A milling spindle for wet stone cutting is wrapped in a shroud. Two of these pieces enclose its middle, one on the left and one on the right. 80 a year.

Datum: spindle axis, upper edge of the piece; x toward the bracket that holds the spindle.
- Above and below, the shroud is an octagon inside: 316 mm along x, 272 mm wide, corners cut 82 mm each way, centred at x = 22. The next section starts 240 mm down, and the piece is welded to it.
- The bracket comes out toward +x and is 104 mm wide over the full height.
- The pieces meet at the middle of the back.
- The bracket's screws, 72 mm to each side of the middle and 130, 210 and 290 mm down, must be seen without taking the shroud off, and slurry rinsed out. A flat cover, 104 x 224 mm with six M3 screws, closes that opening.
- Constant spray; the arm carries the weight.

The piece hangs on the arm and stands in spray, so it is thin and won't rust: 2 mm stainless 304, laser cut and folded. Three 45° bends make four panels that follow the octagon. The first starts 54 mm from the middle plane, which clears the bracket by 2 mm, and the last ends at the middle of the back, where the two pieces are welded together.

The window goes in the slanting panel beside the bracket, since from there one sees the screw heads. It is 64 x 184 mm with 10 mm corners, and the cover laps it by 20 mm all round. The lowest pair of screws sits behind the next section, 78 mm below the window's edge and 30 mm behind the sheet. It shows only from steeply above, about 69° off square, or in a small mirror held in the window. The six M3 holes are tapped in the sheet itself: 2 mm gives four turns, enough for a cover without load, and no loose nuts fall inside.

The window and its holes lie exactly at half height. Turned upside down, the same piece therefore fits the other side, and one blank and one bending program serve both.

The part in build123d (millimetres):

```python
"""Shroud side. z = 0 is the upper edge, and z runs down."""

import math
from itertools import pairwise
from build123d import *

def corners(x, y):
    return [(x, y), (-x, y), (-x, -y), (x, -y)]


PITCH = {3: 0.5, 4: 0.7, 5: 0.8, 6: 1, 8: 1.25, 10: 1.5, 12: 1.75, 16: 2, 20: 2.5, 24: 3}
SHEET = 2
SHROUD_MID = 22
SHROUD_SEAM = 330
SHROUD_CHIN = 570
SHROUD_RING = (316, 272, 82)
WORK = []
Z = Vector(0, 0, 1)


def note(kind, **sizes):
    WORK.append(dict(kind=kind, **sizes))


def outline(points, radius=0):
    wire = Wire.make_polygon(points)
    face = Face(wire)
    face = face if face.normal_at().Z > 0 else Face(Wire.make_polygon(points[::-1]))
    return face.fillet_2d(radius, face.vertices()) if radius else face


def octagon(deep, wide, cut, mid=0):
    a, b = deep / 2, wide / 2
    return [(mid + x, y) for x, y in [(a, b - cut), (a - cut, b), (cut - a, b), (-a, b - cut), (-a, cut - b), (cut - a, -b), (a - cut, -b), (a, cut - b)]]


def rod(d, z0, z1, on=Plane.XY, at=(0, 0)):
    return on.location * Solid.make_cylinder(d / 2, z1 - z0, Plane((*at, z0)))


def prism(face, z0, z1, on=Plane.XY):
    return on.location * Solid.extrude(Pos(0, 0, z0) * face, Z * (z1 - z0))


def remove(*solids):
    add(list(solids), mode=Mode.SUBTRACT)


def tapped(on, spots, m, depth, through=False, pitch=None):
    pitch = pitch or PITCH[m]
    remove(*(rod(m, -depth, 0, on, at) for at in spots))
    if not through:
        remove(*(rod(m - pitch, -depth - 2 * pitch, 0, on, at) for at in spots))
    note("tap", on=on, spots=spots, d=m, depth=depth, pitch=pitch, through=through)


def clipped(points, origin, way):
    """The part of a flat polygon that lies beyond origin along way."""
    kept = []
    for a, b in zip(points, points[1:] + points[:1]):
        s, t = (a - origin).dot(way), (b - origin).dot(way)
        kept += [a] * (s > 0) + ([a + (b - a) * (s / (s - t))] if s * t < 0 else [])
    return kept


def folded(panels, thick, radius):
    """Bent sheet from a chain of flat panels: its inner faces, drawn to sharp corners. The metal lies outside them."""
    panels = [[Vector(p) for p in panel] for panel in panels]
    middles = [sum(panel, Vector()) / len(panel) for panel in panels]
    flats, normals, bends = list(panels), {}, []
    for k, (one, two) in enumerate(pairwise(panels)):
        a, b = [p for p in one if any((p - q).length < 1e-6 for q in two)]
        line = (b - a).normalized()
        u, v = [((m - a) - line * (m - a).dot(line)).normalized() for m in middles[k:k + 2]]
        line = v.cross(u).normalized()
        angle = 180 - u.get_angle(v)
        back = radius * math.tan(math.radians(angle / 2))
        normals[k], normals[k + 1] = line.cross(u), v.cross(line)
        spans = []
        for i, way in ((k, u), (k + 1, v)):
            flats[i] = clipped(flats[i], a + way * back, way)
            spans.append(sorted((p - a).dot(line) for p in flats[i] if abs((p - a).dot(way) - back) < 1e-6))
        start, end = max(s[0] for s in spans), min(s[-1] for s in spans)
        bends.append(dict(start=a + u * back + line * start, line=line, long=end - start, angle=angle, normal=normals[k], onward=-u, next=a + v * back + line * start))
    solids = [Solid.extrude(Face(Wire.make_polygon(flat)), normals[k] * thick) for k, flat in enumerate(flats)]
    for bend in bends:
        p, run, out = bend["start"], bend["line"] * bend["long"], bend["normal"] * thick
        solids.append(Solid.revolve(Face(Wire.make_polygon([p, p + run, p + run + out, p + out])), bend["angle"], Axis(p - bend["normal"] * radius, bend["line"])))
    add(solids)
    note("folded", flats=flats, normals=normals, bends=bends, thick=thick, radius=radius)


def band(low, z0, high, z1):
    """Panels between two runs of corners."""
    return [[(*a, z0), (*b, z0), (*d, z1), (*c, z1)] for (a, b), (c, d) in zip(pairwise(low), pairwise(high))]


def half_ring(size, mid=0):
    """From the middle of the bracket's side round to the middle of the back."""
    ring = octagon(*size, mid)
    return [(ring[0][0], 0), *ring[:4], (ring[3][0], 0)]


def on_panel(panel, across, along):
    """The outside of a shroud panel, at these shares of its width and length."""
    a, b, c, d = map(Vector, panel)
    low, high = a + (b - a) * across, d + (c - d) * across
    return Plane(low + (high - low) * along, b - a, (b - a).cross(d - a) * math.copysign(1, a.Y)).offset(SHEET)


SIDE_PANELS = band(half_ring(SHROUD_RING, SHROUD_MID)[1:], 0, half_ring(SHROUD_RING, SHROUD_MID)[1:], SHROUD_CHIN - SHROUD_SEAM)
SIDE_COVER, SIDE_COVER_SCREWS = on_panel(SIDE_PANELS[0], 0.5, 0.5), corners(42, 102) + [(42, 0), (-42, 0)]

with BuildPart() as side:
    folded(SIDE_PANELS, SHEET, 3)
    remove(prism(outline(corners(32, 92), 10), -SHEET, 0, SIDE_COVER))
    tapped(SIDE_COVER, SIDE_COVER_SCREWS, 3, SHEET, True)

result = side.part
```
